Design the left shin of a running robot. Datum: knee axis; x backward, y toward the other leg, z up.

- Knee: two 20 × 42 × 15 taper roller bearings, outer faces at y = -32 and 18.
- Knee rod: a 16 mm stud at x = -15, z = 37, let in 24.6 mm from y = 18, M12 beyond. Pull 12 kN. Stay between y = -21 and 18 here.
- Straight leg: rests against an 18 mm buffer at x = 3, z = 53.
- Squat: the knee bends 135°, and the beam goes in between the thigh's cheeks. To clear the thigh, its back stays within x = 32 above z = -120 and x = 40 below.
- Two ankle drives at x = -12: mounting face y = -34 at z = -110, output outward; and y = 34 at z = -193, output inward. Each is 74 mm across the drum, 84 over its last 15 mm, 71 long without its sockets, with a 54 pilot and eight M4 on 65. They run hot.
- Ankle: 10 × 36 mm pin along y at z = -340, carrying 5.4 kN; the block on it is 23 mm wide with its washers.

Thirty a year, outdoors.

Bearing seats, drive seats and ankle bore must keep their places on one part, so the shin is milled from a single piece of 7075-T6 and anodised. Thirty a year wouldn't repay a casting pattern.

The beam is 32 mm thick. Side pockets leave a 6 mm web below the knee and 4 mm above the ankle. The lever for the rod is 36 mm thick, so the stud gets its full depth, and its end, rounded to a 15 mm radius, meets the buffer.

Two cups face opposite ways, one for each drive. Their 74.2 mm bores leave 0.1 mm all round for heat paste, and nine ribs down the calf, 18 mm apart, give the heat to the air.

The ankle fork has a 23.4 mm slot, which leaves 0.2 mm of play at each washer. Its cheeks are 6.3 mm thick at the pin: 5,400 / (2 × 6.3 × 10) = 43 MPa.

CAD program (CadQuery, mm):

```python
"""Left shank. Knee hub and lever, two cups that face opposite ways for the ankle drives, a ribbed beam and the ankle fork."""

import math
import cadquery as cq

CLEARANCE = {2: 2.4, 2.5: 2.9, 3: 3.4, 4: 4.5, 5: 5.5, 6: 6.6, 8: 9}
COUNTERBORE = {3: 6.5, 4: 8, 5: 9.5, 6: 11}
PIN_FIT = 0.03
TIGHT = 0.04
LEAD_IN = 0.4

# The slim drive
DRUM = 74
PILOT = 54
PLATE = 6  # thickness of the wall that it is screwed to
MOUNT = (8, 65, 4, 2.5)  # screws: count, circle, thread, grip

SHANK = 340
ROD_PIVOT = (16, 37, 12, 13)  # the knee rod's stud: journal, its length, thread, its length
KNEE_LEVER = 40
KNEE_LEAN = 22
KNEE_HALF = 18
TAPER, KNEE_HUB, HUB_R = (20, 42, 15, 12), (-32, KNEE_HALF), 27  # two 32004 back to back: bore, outside, width, the cup's width; the hub's ends
ROD_THICK = 12
ROD_PLAY = 0.2
ROD_SIDE = KNEE_HALF + ROD_THICK + 2 * ROD_PLAY
LEVER_EYE = 15
SHANK_HALF, CALF_X, CALF_Z, CALF_R, CALF_FACE = 16, -12, (-110, -193), 41, 34
CALF_CUP = DRUM + 0.2  # heat paste fills the play, so that the whole shank cools the ankle motors
CALF_RIBS, CALF_RIB, RIB_ROOT = range(-214, -60, 18), (2.4, 6.5), 22  # cooling ribs down the calf: heights; radii of tip and hollow; x of the deepest hollow
RIB_TIPS = (40, 32, -120)  # x of the tips, and the height above which they are low, to clear the thigh in a squat
ANKLE_R = 12
FORK_DEEP = 40
CROSS, CROSS_PLAY, THRUST_WASHER = (34, 20, 20), 0.2, (10.2, 20, 1.5)  # the play at each washer takes up the scatter of cross, washers and fork
PITCH_PIN = (10, 36)


def polar(radius, degrees):
    return radius * math.cos(math.radians(degrees)), radius * math.sin(math.radians(degrees))


def belt(circles, start_y, end_y):
    """A plate outlined by a belt laid anticlockwise round circles (x, z, radius); a negative radius is hollow."""
    leaves = [math.atan2(b[1] - a[1], b[0] - a[0]) - math.acos((a[2] - b[2]) / math.dist(a[:2], b[:2])) for a, b in zip(circles, circles[1:] + circles[:1])]
    path = cq.Workplane("XZ", origin=(0, end_y, 0))
    for i, ((u, v, r), start, end) in enumerate(zip(circles, leaves[-1:] + leaves[:-1], leaves)):
        sweep = (end - start) % math.tau if r > 0 else -((start - end) % math.tau)
        a, m, b = [(u + r * math.cos(start + sweep * k), v + r * math.sin(start + sweep * k)) for k in (0, 0.5, 1)]
        path = path.lineTo(*a) if i else path.moveTo(*a)
        path = path.threePointArc(m, b)
    return path.close().extrude(end_y - start_y)


def disc(across, start_y, end_y, centre=(0, 0)):
    """A cylinder along Y round a centre (x, z)."""
    return cq.Workplane("XZ", origin=(0, end_y, 0)).moveTo(*centre).circle(across / 2).extrude(end_y - start_y)


def lead_in(at, way, across):
    """Chamfers the mouth of a bore that runs from the place the given way."""
    return cq.Solid.makeCone(across / 2 + LEAD_IN, across / 2, LEAD_IN, cq.Vector(*at), cq.Vector(*way))


def calf_ribs():
    """Tips and hollows for the shank's outline; the hollows leave the cups their walls."""
    (tip, hollow), circles = CALF_RIB, []
    for z in CALF_RIBS:
        between = z + CALF_RIBS.step / 2
        clear_of_cups = CALF_X + math.sqrt(max(0, *((CALF_R + hollow) ** 2 - (between - cup) ** 2 for cup in CALF_Z)))
        circles += [(RIB_TIPS[z > RIB_TIPS[2]] - tip, z, tip), (max(RIB_ROOT + hollow, clear_of_cups), between, -hollow)]
    return circles[:-1]


lever, (upper, lower), (_, seat, wide, _) = polar(KNEE_LEVER, 90 + KNEE_LEAN), CALF_Z, TAPER
slot, waist, tip = CROSS[1] / 2 + THRUST_WASHER[2] + CROSS_PLAY, (upper + lower) / 2, -SHANK - ANKLE_R

# Beam, knee hub and lever, ankle bosses
part = (
    belt([(0, -SHANK, ANKLE_R), (28.5, -226, -8), *calf_ribs(), (29, -58, -8), (0, 0, HUB_R), (*lever, LEVER_EYE), (0, 0, HUB_R),
          (-62, -44, -40), (CALF_X, upper, CALF_R), (CALF_X - 47, waist, -20), (CALF_X, lower, CALF_R), (-63, -258, -40)], -SHANK_HALF, SHANK_HALF)
    .union(belt([(0, 0, HUB_R), (*lever, LEVER_EYE)], -KNEE_HALF, KNEE_HALF))
    .union(disc(seat + 9, *KNEE_HUB))
    .union(disc(2 * ANKLE_R - 2, -PITCH_PIN[1] / 2, PITCH_PIN[1] / 2, (0, -SHANK)))
)

# Cups, each with the pilot bore and bolt circle for a drive's housing
count, circle, thread, grip = MOUNT
for z, s in zip(CALF_Z, (-1, 1)):
    outside = cq.Plane(origin=(CALF_X, s * (CALF_FACE + PLATE), z), xDir=(1, 0, 0), normal=(0, s, 0))
    part = (
        part.union(disc(DRUM + 6, 0, s * (CALF_FACE + PLATE), (CALF_X, z)))
        .cut(disc(CALF_CUP, s * CALF_FACE, -s * CALF_FACE, (CALF_X, z)))
        .copyWorkplane(cq.Workplane(outside))
        .hole(PILOT)
        .polarArray(circle / 2, 180 / count, 360, count)
        .cboreHole(CLEARANCE[thread], COUNTERBORE[thread], PLATE - grip)
        .cut(lead_in((CALF_X, s * CALF_FACE, z), (0, s, 0), PILOT))
    )

# Bearing seats, and pockets that leave a web
for s, end in zip((-1, 1), KNEE_HUB):
    window = (
        cq.Workplane("XZ", origin=(0, s * SHANK_HALF, 0))
        .center(-1.5, -49.5)
        .rect(31, 33)
        .extrude(s * (SHANK_HALF - 3))
        .edges("|Y")
        .fillet(9)
    )
    part = (
        part.cut(disc(seat - TIGHT, end - s * wide, end))
        .cut(lead_in((0, end, 0), (0, -s, 0), seat - TIGHT))
        .cut(lead_in((0, s * PITCH_PIN[1] / 2, -SHANK), (0, -s, 0), PITCH_PIN[0] - PIN_FIT))
        .cut(belt([(-0.5, -283, 10), (-2, -254, 15)], s * 2, s * SHANK_HALF))
        .cut(window)
    )

fork = (
    cq.Workplane("YZ")
    .polyline([(slot + 1, tip - 1), (slot, tip + 2), (slot, FORK_DEEP - SHANK),
               (-slot, FORK_DEEP - SHANK), (-slot, tip + 2), (-slot - 1, tip - 1)])
    .close()
    .extrude(100, both=True)
    .edges("|X")
    .edges(">Z")
    .fillet(6.5)
)
part = (
    part.cut(disc(seat - 5, -100, 100))
    .cut(disc(ROD_PIVOT[2], -100, 100, lever))
    .cut(disc(ROD_PIVOT[0], ROD_SIDE - ROD_PIVOT[1], 100, lever))  # the shoulder is let in, so that the thread takes no shear
    .cut(lead_in((lever[0], KNEE_HALF, lever[1]), (0, -1, 0), ROD_PIVOT[0]))
    .cut(fork)
    .cut(disc(PITCH_PIN[0] - PIN_FIT, -100, 100, (0, -SHANK)))
)

result = part
```
